Design the front inner wall of a toy robot's body; 20,000 a year. Datum: crankshaft height on the centre line, x sideways, z up, in mm.

- Side panels: inner faces at x = ±17, 3 thick, slots 7.9 high centred at z = 14 and 44.
- Floor at z = -15.5 to -12.5, lid at 56.5 to 59.5; each has a central slot 14.9 x 3.
- A 2.2 x 6 screw enters from above at x = 0, its head lapping the lid.
- Motor plate at x = 9.3 to 12.3, with a tab at z = -4 to 4 that pushes up to 2.5 N up or down.
- Chest screws, 2.2: (±14, -9.5) and (±14, 52.5).
- Circuit board on the front, 2.0 screws at (3, 9.7) and (3, 46); parts stand back within x = -8 to 14.5, z = 14 to 42.5.
- A sliding yoke rubs the rear face at x = -12.4 to -9.4, z = -6 to 6 and 28 to 40.

The motor behind needs air. Sheet stock varies from 2.9 to 3.0.

The wall joins seven neighbours in one plane, so it is a flat piece of 3 mm plywood, laser cut.

Tabs on all four edges run through the neighbours' full 3 mm. They are 15 mm long at top and bottom and 8 mm at the sides, 0.1 mm more than their slots. They grip by their cut ends, so sheet thickness doesn't matter, and 0.5 mm lead-ins start them.

The lid's screw would split a solid edge. It bites in a slit 1.6 mm wide and 7 mm deep, longer than the screw.

One window, x = -8.5 to 15 and z = 13 to 43, clears the board's parts. It leaves a strip only 2 mm wide at one side, which the tabs into the side panel support. Two extensions of this window and a separate one below it give the motor air. All of them keep off the two patches where the yoke slides, so it never meets an edge.

The motor plate's slot is 7.9 mm high for its 8 mm tab. Pilots are drilled, 1.6 mm for the chest and 1.5 mm for the board.

The model, in FreeCAD:

```python
"""Front wall, laid flat: the brief's z is y here, and the front face is on top."""

import FreeCAD as App
import Part
from FreeCAD import Vector

PLY = 3  # the sheet is bought sanded to 2.9 to 3.0; slots are this wide, and grip a tab by its cut ends only
GRIP = 0.1  # a tab is this much longer than its slot; the kerf is set on a gauge for each batch
LEAD_IN = 0.5  # chamfer on the corners of each tab
PILOT = 1.6
SMALL_PILOT = 1.5
TORSO_W, TORSO_BOTTOM, TORSO_TOP = 40, -15.5, 59.5
INSIDE_X, LID_Z, FLOOR_Z = TORSO_W / 2 - PLY, TORSO_TOP - PLY, TORSO_BOTTOM + PLY
CHEST_SCREW_X = 14
CHEST_SCREW_Z = (-9.5, 52.5)
WALL_TAB, WALL_TAB_Z = 8, (14, 44)
END_TAB = 15  # the walls' tabs in lid and floor
LID_SCREW_X, SCREW_SLIT = (0, 4.5), 7  # the first x is this wall's, the second isn't used here; the screw bites in a slit of the wall's tab, and its head laps the lid
BOX_T = 18.6
PLATE_TAB_Z = (-4, 4)
BOARD_R = 1.5
BOARD_SCREWS = [(3, 9.7), (3, 46)]
BOARD_WINDOW_X, BOARD_WINDOW_Z = (-8.5, 15), (13, 43)
FRONT_WINDOWS = [((-8, 6.5), (-9, 5.5)), ((-14, 0), (BOARD_WINDOW_Z[0], 24)), ((BOARD_WINDOW_X[0], -3), (30, 53))]  # air for the motor


def patch(xs, ys, r=0):
    """A rectangle between two x and two y, as thick as the sheet."""
    w, h = abs(xs[1] - xs[0]), abs(ys[1] - ys[0])
    box = Part.makeBox(w, h, PLY, Vector(min(xs), min(ys), 0))
    if r:
        box = box.makeFillet(r, [e for e in box.Edges if e.BoundBox.ZLength > PLY / 2])
    return box


def tab(xs, ys):
    """A rectangle with a lead-in on each corner; corners that lie inside the piece vanish in it."""
    (x0, x1), (y0, y1), c = sorted(xs), sorted(ys), LEAD_IN
    points = [(x0 + c, y0), (x1 - c, y0), (x1, y0 + c), (x1, y1 - c), (x1 - c, y1), (x0 + c, y1), (x0, y1 - c), (x0, y0 + c)]
    outline = Part.makePolygon([Vector(x, y, 0) for x, y in points + points[:1]])
    return Part.Face(outline).extrude(Vector(0, 0, PLY))


def about(middle, width):
    return (middle - width / 2, middle + width / 2)


def tight(span):
    """The slot that grips a tab of this span."""
    return about(sum(span) / 2, abs(span[1] - span[0]) - GRIP)


CHEST_SCREWS = [(s * CHEST_SCREW_X, z) for z in CHEST_SCREW_Z for s in (-1, 1)]


def wall_outline(screw_x, plate_tabs, windows):
    """The wall before its pilots are drilled: tabs on four edges, the lid screw's slit, the motor plate's slots, and windows."""
    wall = patch(about(0, 2 * INSIDE_X), (FLOOR_Z, LID_Z))
    wall = wall.fuse(tab(about(0, END_TAB), (TORSO_BOTTOM, TORSO_TOP)))
    for z in WALL_TAB_Z:
        wall = wall.fuse(tab(about(0, TORSO_W), about(z, WALL_TAB)))
    wall = wall.removeSplitter()
    wall = wall.cut(patch(about(screw_x, PILOT), (TORSO_TOP - SCREW_SLIT, TORSO_TOP)))
    for span in plate_tabs:
        wall = wall.cut(patch(about(BOX_T / 2 + PLY / 2, PLY), tight(span)))
    for xs, zs in windows:
        wall = wall.cut(patch(xs, zs, r=BOARD_R))
    return wall.removeSplitter()


wall = wall_outline(LID_SCREW_X[0], [PLATE_TAB_Z], [(BOARD_WINDOW_X, BOARD_WINDOW_Z), *FRONT_WINDOWS])
for x, z in CHEST_SCREWS:
    wall = wall.cut(Part.makeCylinder(PILOT / 2, PLY, Vector(x, z, 0)))
for x, z in BOARD_SCREWS:
    wall = wall.cut(Part.makeCylinder(SMALL_PILOT / 2, PLY, Vector(x, z, 0)))

result = wall
Part.show(result)
```
